A polishing pad needs a stiff layer between its steel stud and its soft body.

From the layer's top face (z = 0) down, the stud has a 17 mm collar, 1 mm high and flush with the top, then a flange 27 mm across and 1.5 thick. The flange has four 3 mm through-holes at 11 mm radius. The soft body is 11 mm thick, 74.2 mm across at the working face and 56.6 at the top; this layer sits in its top and stands 0.5 mm proud.

Pressing force is 50 N and may come on one edge. The pad orbits at up to 8,000 rpm, so mass costs balance, and it is screwed on with 4 N m. It lives in water and polish. Volume is 400 a year with new heads, plus spares and another head that shares the pad, so tooling is acceptable.

With spares and a second product sharing the pad, a mould is justified, and moulding grips the stud in the same shot. PA6-GF30 is stiff and light.

The plate is a plain disc, 53 mm across and 3.5 thick. That leaves 1 mm of plastic above the stud's flange and 1 mm below, so the steel can't pull out either way. Plastic also fills the four holes and carries the tightening torque: 91 N on each 3 mm key, about 13 MPa.

If all 50 N lands on the pad's edge, 37.1 mm out, it bends the plate at the flange's edge: 50 × 23.6 / (45.6 × 3.5² / 6) = 13 MPa.

The side has slight draft, 53.12 mm at the bottom, which frees it from the mould. The top edge is rounded by 0.4 mm.

The model, in CadQuery:

```python
"""Pad plate."""

import cadquery as cq

PAD_PLATE_D = 53
PAD_PLATE_T = 3.5
STUD_FLANGE_D, STUD_FLANGE_T, STUD_COLLAR_D, STUD_COLLAR_H = 27, 1.5, 17, 1  # the spindle's nose clamps on steel
STUD_KEY_D, STUD_KEY_R, STUD_KEYS = 3, 11, 4  # the plate's plastic keys through these holes


def make_pad_stud():
    collar = cq.Workplane("XY").circle(STUD_COLLAR_D / 2).extrude(-STUD_COLLAR_H)
    flange = (
        cq.Workplane("XY", origin=(0, 0, -STUD_COLLAR_H))
        .circle(STUD_FLANGE_D / 2)
        .polarArray(STUD_KEY_R, 0, 360, STUD_KEYS)
        .circle(STUD_KEY_D / 2)
        .extrude(-STUD_FLANGE_T)
    )
    return flange.union(collar)


def make_pad_plate_blank():
    return (
        cq.Workplane("XZ")
        .polyline([(0, -PAD_PLATE_T), (PAD_PLATE_D / 2 + 0.06, -PAD_PLATE_T), (PAD_PLATE_D / 2, 0), (0, 0)])
        .close()
        .revolve(360, (0, 0), (0, 1))
        .faces(">Z")
        .edges()
        .fillet(0.4)
    )


blank, stud = make_pad_plate_blank(), make_pad_stud()
result = blank.cut(stud)
```
